When the mains drops out, this part alone feeds a converter that draws 280 W. It is charged to 395 V, and the converter works down to 290 V. It must last 16.7 ms, also with an aged part at the bottom of its tolerance.

Place it on a 1.6 mm board with two 1.2 mm holes, 10 mm apart from front to rear. From the midpoint between them, there is free room for 41 mm to the right, 13.5 mm to the front and 13.5 mm to the rear. An insulating film hangs 31 mm above the board. Cooling air is up to 60 °C. It will be glued down as well as soldered. 100,000 a year.

The energy is 280 W x 16.7 ms = 4.7 J. Between 395 and 290 V that takes 2 x 4.7 / (395² - 290²) = 130 uF. A part 20% low that has then lost another 20% with age keeps 64% of its value, so I choose 220 uF: 141 uF remain, good for 18 ms. That excludes the tolerances of the voltages.

An aluminium electrolytic rated 450 V and 105 °C does this in one catalogue can, 25 mm in diameter and 35 mm long. Upright it would hit the film at 31 mm, so it lies on the board and stands 25 mm high.

The can starts 3 mm from the leads and ends 38 mm from them, inside the 41 mm. The leads leave its end at mid-height, 12.5 mm up, and turn down into the holes. They can't hold a can this heavy against shock, so the glue along its underside does.

CAD program (CadQuery, mm):

```python
"""Bulk capacitor."""

import cadquery as cq

BOARD_T = 1.6
LEAD_L = BOARD_T + 1.5
BULK_LEADS = 0.9, [(0, -5), (0, 5)]

d, length = 25, 35
lead_d, places = BULK_LEADS

can = (
    cq.Workplane("YZ", origin=(3, 0, d / 2))
    .circle(d / 2)
    .extrude(length)
    .edges("%CIRCLE")
    .fillet(1)
)

leads = (
    cq.Workplane("XY", origin=(0, 0, -LEAD_L))
    .pushPoints(places)
    .circle(lead_d / 2)
    .extrude(LEAD_L + d / 2)
)

blocks = (
    cq.Workplane("XY", origin=(-0.5, 0, d / 2))
    .pushPoints(places)
    .box(3.5, 1, 1, centered=(False, True, True))
)

result = can.union(blocks).union(leads)
```
